- One of two parallel bars in the link that tilts a rock breaker's hammer.
- It joins two round steel bosses, both 100 mm outside, with centres 380 mm apart, and is welded to each.
- It lies between 65 and 85 mm from the link's middle plane. The boss at one end is 56 mm wide and centred 75 mm from that plane; the other is 206 mm wide and centred on it.
- A cross plate 12 mm thick will be welded between the two bars.
- Load: the link pushes or pulls with up to 157 kN, half in each bar, and hammer shock comes on top.
- Paint, stones and rain.
- Yearly need: 120.

The bar carries 79 kN in line between two bosses, so a straight piece of plate is enough. S355, 20 mm thick, is cut to shape and needs no machining.

Each end is hollowed to the boss's 50 mm radius, so the bar sits against it without a gap and finds its own place between the bosses for welding. It can still slide along them, so it is set 18 mm in from their outer ends. The bar is 84 mm wide, a little less than the boss, which leaves a step for the weld to run round.

The ends aren't carried out to sharp horns. They stop 35 mm from the boss's centre, with a flat of about 6 mm at each corner, because a knife edge would burn away in the weld. The hollow then covers 71 mm of the boss's height. There the plate bears 79,000 N / (71 × 20) mm², about 56 MPa. The weld is the weakest section, because the hollow's edges are square and it doesn't go through the plate. Each end needs a fillet with 10 mm legs on both faces: its throat is 7 mm and it runs 79 mm along the hollow, so 79,000 N / (2 × 7 × 79) mm² is about 71 MPa, which leaves room for shock.

CAD program (FreeCAD, mm):

```python
"""H-link bar. The origin is on the narrow boss's axis, with x toward the wide boss; z = 0 is a face of the plate, not the link's middle plane."""

import math
import FreeCAD as App
import Part
from FreeCAD import Vector


def plate(shape, thickness, cut=()):
    """A flat plate with round cut-outs (x, y, diameter)."""
    part = shape.extrude(Vector(0, 0, thickness))
    for x, y, diameter in cut:
        part = part.cut(Part.makeCylinder(diameter / 2, thickness, Vector(x, y, 0)))
    return part


H_LINK = 380
LUG = 20  # plate of lugs, links, gussets and rails
BOSS = 100
LINK_BAR = 84
length = H_LINK

end = math.sqrt(BOSS**2 - LINK_BAR**2) / 2 + 8

bar = Part.makePlane(length - 2 * end, LINK_BAR, Vector(end, -LINK_BAR / 2, 0))
result = plate(bar, LUG, [(0, 0, BOSS), (length, 0, BOSS)])
Part.show(result)
```
